On a small indoor drone the pilot tilts the camera by hand, from level to 35° up, and this part holds the camera and turns with it. Measured in mm from the middle of the pivot axis, lens forward: it hangs between two cheeks with faces 7.15 to each side, 1.3 thick, with 2.4 holes for 1.4 self-tapping screws that have a 2.2 x 1 shoulder, with a ramp and a groove 2.4 wide and 0.45 deep that lead up to each hole from below, and a 3 x 1.5 O-ring against each face must give the friction; above it are an arch, whose edge is 2.9 ahead and 8.2 up at its middle, and a 4 wide rib, 8.6 up and ending 1.2 behind the axis, that stops it at level. The camera is glued in from behind: a board 9.8 x 11 with its front 2.2 behind the axis, an 8.1 square holder with an 8 mm round nose ending 4.9 ahead, and a 9.9 lens head from 5.4 to 8.5 ahead, which may take a 10 N thumb; 50,000 a year.

Glue and self-tapping screws both have to hold here, which points to ABS. It is injection moulded with a round slide at each side.

The brow is an arc about the pivot, of 8.4 mm radius at its middle, so the gap under the arch stays the same at every tilt. At 13.7 mm wide the body clears each cheek by 0.3 mm, so the O-rings rub on the cheeks and the bezel's sides do not.

Each ring sits in a groove round a 3.2 mm spigot, stretched by 7% so that it stays on during assembly. The groove's floor lies 1.125 mm from the cheek, which squeezes the 1.5 mm cord by a quarter. The spigot ends in a 2.2 mm journal, on which the screw's shoulder seats, so tightening the screw does not clamp the cheek.

Inside, ribs square up the holder and give the screws depth. A 1 mm flange with an 8.06 mm hole centres the holder's nose, and the lens head sits in a recess ahead of it. A lip 3 mm wide, 9.4 mm above the axis, meets the rib at level.

CAD program (build123d, mm):

```python
"""Bezel. Its origin is on the pivot axis, z points forward along the lens and y points up."""

import functools
import math
from build123d import *

DRAFT = 1
PILOT_D = 1.1
CHEEK_X = 7.15
CHEEK_T = 1.3
BEZEL_W, BEZEL_WALL, BEZEL_BACK, CHIN = 13.7, 1, -2.2, -7.4
BEZEL = [(0, 8.4, 7.5), (3, 7.8, 7.2), (5.2, 6.2, 6.5), (6.3, 4.7, 6), (7, 3.1, 5.4)]  # x, radius of the brow, reach of the chin
FLANGE_BACK, FLANGE_FRONT = 4.2, 5.2
LENS_D, LENS_FRONT = 9.9, 8.5
HOLDER_D = 8
RIB_W = 3
CORD = 1.5
SQUEEZE = 0.25
SPIGOT_D, GLAND_D, GLAND_WALL = 3.2, 6.9, 1  # the ring lies stretched by 7% in a groove in the bezel's side, which it fills to 80%
GLAND_X = CHEEK_X - CORD * (1 - SQUEEZE)
LIP_W, LIP_TOP = 3, 9.4  # meets a rib under the roof when the camera is level
PIVOT_SHOULDER_D = 2.2
PIVOT_SHOULDER_L = 1
BELOW = (Align.CENTER, Align.CENTER, Align.MAX)


def slope(degrees):
    return math.tan(math.radians(degrees))


def both(solid):
    return [solid, solid.mirror(Plane.YZ)]


@functools.cache
def bezel_body(wall=0.0):
    """The bezel as a solid: a brow that is round about the pivot, and a square chin. With a wall, the room in it."""
    sections, back = [], BEZEL_BACK - wall
    for x, brow, reach in [(-x, *rest) for x, *rest in BEZEL[:0:-1]] + BEZEL:
        x, brow, reach, chin = x * (1 - wall / BEZEL_W * 1.6), brow - wall, reach - wall, CHIN + wall
        lean = slope(DRAFT)
        top, low = Vector(x, brow, 0), Vector(x, chin, reach - 0.4)
        face = Edge.make_spline([top, (x, brow * 0.707, brow * 0.707), (x, 0, brow), (x, chin / 2, (brow + reach) / 2 + 0.15), (x, chin + 0.4, reach)], [(0, -lean, 1), (0, -1, (reach - brow) / 6)])
        rest = Wire.make_polygon([(x, chin + 0.4, reach), low, (x, chin - (reach - back) * lean, back), (x, brow - back * lean, back), top], close=False)
        sections.append(Wire([face, *rest.edges()]))
    with BuildPart() as body:
        add(Solid.make_loft(sections))
        with BuildSketch(Plane.XZ):
            half, front = BEZEL_W / 2 - wall, FLANGE_BACK if wall else LENS_FRONT + 1
            Polygon(*[(s * (half - z * slope(0.6)), z) for s, z in ((-1, back - 1), (1, back - 1), (1, front), (-1, front))], align=None)
        extrude(amount=BEZEL_W, both=True, mode=Mode.INTERSECT)
    return body.part


def bezel_room():
    """The room in the bezel, less a pad behind each O-ring's groove and two ribs that take the pivot screws, clock the holder and seat its board"""
    with BuildPart() as room:
        add(bezel_body(BEZEL_WALL))
        with BuildSketch(Plane.XY.offset(BEZEL_BACK)):
            with GridLocations(HOLDER_D + 0.3 + RIB_W, 1, 2, 1):
                Rectangle(RIB_W, RIB_W)
            with GridLocations(2 * (GLAND_X - GLAND_WALL) + RIB_W, 1, 2, 1):
                Rectangle(RIB_W, GLAND_D + 2 * GLAND_WALL)
        extrude(amount=LENS_FRONT, taper=-0.6, mode=Mode.SUBTRACT)
        with Locations((0, 0, FLANGE_FRONT)):
            Cylinder(HOLDER_D / 2 + 0.03, FLANGE_FRONT - FLANGE_BACK, align=BELOW)
    return room.part


def lens_recess():
    return Solid.make_cone(LENS_D / 2 + 0.05, LENS_D / 2 + 0.12, LENS_FRONT - FLANGE_FRONT + 0.5, Plane((0, 0, FLANGE_FRONT)))


def gland_lobe():
    """It carries the part of the +x groove that lies behind the bezel's rim"""
    with BuildPart() as lobe:
        with BuildSketch(Plane.YZ.offset(GLAND_X - GLAND_WALL)):
            Circle(GLAND_D / 2 + GLAND_WALL)
            with Locations((0, BEZEL_BACK)):
                Rectangle(BEZEL_W, BEZEL_W, align=(Align.CENTER, Align.MIN), mode=Mode.SUBTRACT)
        extrude(amount=BEZEL_W / 2 - BEZEL_BACK * slope(0.6) - GLAND_X + GLAND_WALL)
    return lobe.part


def gland(to_x=CHEEK_X + CHEEK_T):
    """The +x O-ring's groove, round a spigot that ends in a journal, on which the pivot screw's shoulder seats"""
    spigot, journal = CHEEK_X - 0.1, CHEEK_X + CHEEK_T - PIVOT_SHOULDER_L
    with BuildPart() as groove:
        with BuildSketch():
            Polygon((GLAND_X, SPIGOT_D / 2), (spigot - 0.15, SPIGOT_D / 2), (spigot, SPIGOT_D / 2 - 0.15), (spigot, PIVOT_SHOULDER_D / 2), (journal, PIVOT_SHOULDER_D / 2), (journal, 0),
                    (to_x, 0), (to_x, GLAND_D / 2 + (to_x - GLAND_X) * slope(DRAFT)), (GLAND_X, GLAND_D / 2), align=None)
        revolve(axis=Axis.X)
    return groove.part


def pivot_spigot():
    """The stock from which the +x spigot and its journal stand out."""
    return Solid.make_cylinder(SPIGOT_D / 2 + 0.2, CHEEK_X + CHEEK_T / 2 - GLAND_X, Plane.YZ.offset(GLAND_X))


def pivot_pilot():
    return Solid.make_cylinder(PILOT_D / 2, CHEEK_X + CHEEK_T - HOLDER_D / 2, Plane.YZ.offset(HOLDER_D / 2))


def bezel_lip():
    low, front = BEZEL[0][1] - BEZEL_WALL / 2, BEZEL_BACK + BEZEL_WALL
    return Solid.make_box(LIP_W, LIP_TOP - low, front - BEZEL_BACK, Plane((-LIP_W / 2, low, BEZEL_BACK)))


with BuildPart() as bezel:
    add(bezel_body())
    add(bezel_lip())
    add(both(pivot_spigot()))
    add(bezel_room(), mode=Mode.SUBTRACT)
    add(both(gland_lobe()))
    add(both(gland()), mode=Mode.SUBTRACT)
    add(lens_recess(), mode=Mode.SUBTRACT)
    add(both(pivot_pilot()), mode=Mode.SUBTRACT)

result = bezel.part
```
